- Joins a steel cup, in which a hand-held nutrunner is parked, to an upright aluminium post.
- Datum: the lower of two M6 slot nuts in the post's front, 22 mm apart, one above the other. The post is 40 mm wide and ends 30 mm below the datum.
- Cup: steel tube, 34 mm outside, lying against the front. Its axis passes 44 mm below the datum and falls to the left at 25°.
- Load: the tool weighs 1.9 kg, centred 136 mm right of the datum; its cable may pull down with 50 N, 262 mm right.
- The screws must be reachable with the cup in place.
- Indoors, handled daily.
- Annual need: 2.

The cup is steel, so a steel plate can be welded to it: S235, laser-cut and drilled in a jig, then painted with the cup.

It is 56 mm wide and 95 mm high. The slanting cup touches it along 62 mm, enough for a weld on either side, though at the lower left corner only about 4 mm of plate is left below the line of contact. The cup's top edge is 18 mm below the lower screw head, so a key gets in. At 10 mm thick, the plate stays flat although it is welded on one face only.

Tool and cable turn the plate with 19 N x 0.136 m + 50 N x 0.262 m = 15.7 N m. Two screws 22 mm apart hold that with about 710 N of friction each, so they must be tightened well. The corners have a 4 mm radius.

The model, in FreeCAD:

```python
"""Holder plate, seen from the front: x to the right, y up from the floor, z out from the post's front. The brief's datum lies at x = 0, y = 1482."""

import FreeCAD as App
import Part
from FreeCAD import Vector

EZ = Vector(0, 0, 1)
CLEAR = {3: 3.4, 4: 4.5, 5: 5.5, 6: 6.6, 8: 9, 10: 11, 16: 17.5}
HOLDER_PLATE = (56, 95, 10)
HOLDER_SCREW_ZS = (1482, 1504)


def about(size, middle=0):
    """From and to of a size that is centred."""
    return middle - size / 2, middle + size / 2


HOLE_TABLE = []  # every drilled feature of the piece being built; the machine programs read it


def block(xs, ys, zs, radius):
    """A block from and to, its edges along z rounded."""
    box = Part.makeBox(xs[1] - xs[0], ys[1] - ys[0], zs[1] - zs[0], Vector(xs[0], ys[0], zs[0]))
    edges = [e for e in box.Edges if e.BoundBox.ZLength > (zs[1] - zs[0]) / 2]
    return box.makeFillet(radius, edges)


def bore(shape, points, way, d, depth):
    return shape.cut([Part.makeCylinder(d / 2, depth, Vector(*p), way) for p in points])


def note(kind, points, way, d, depth, **more):
    HOLE_TABLE.extend(dict(kind=kind, at=tuple(p), way=tuple(way), d=d, depth=depth, **more) for p in points)


def drilled(shape, points, way, d, depth):
    """Through holes."""
    note("drill", points, way, d, depth, through=True)
    return bore(shape, points, way, d, depth)


width, height, t = HOLDER_PLATE
top = HOLDER_SCREW_ZS[1] + 12
part = block(about(width), (top - height, top), (0, t), 4)
part = drilled(part, [(0, z, t) for z in HOLDER_SCREW_ZS], -EZ, CLEAR[6], t)

result = part
Part.show(result)
```
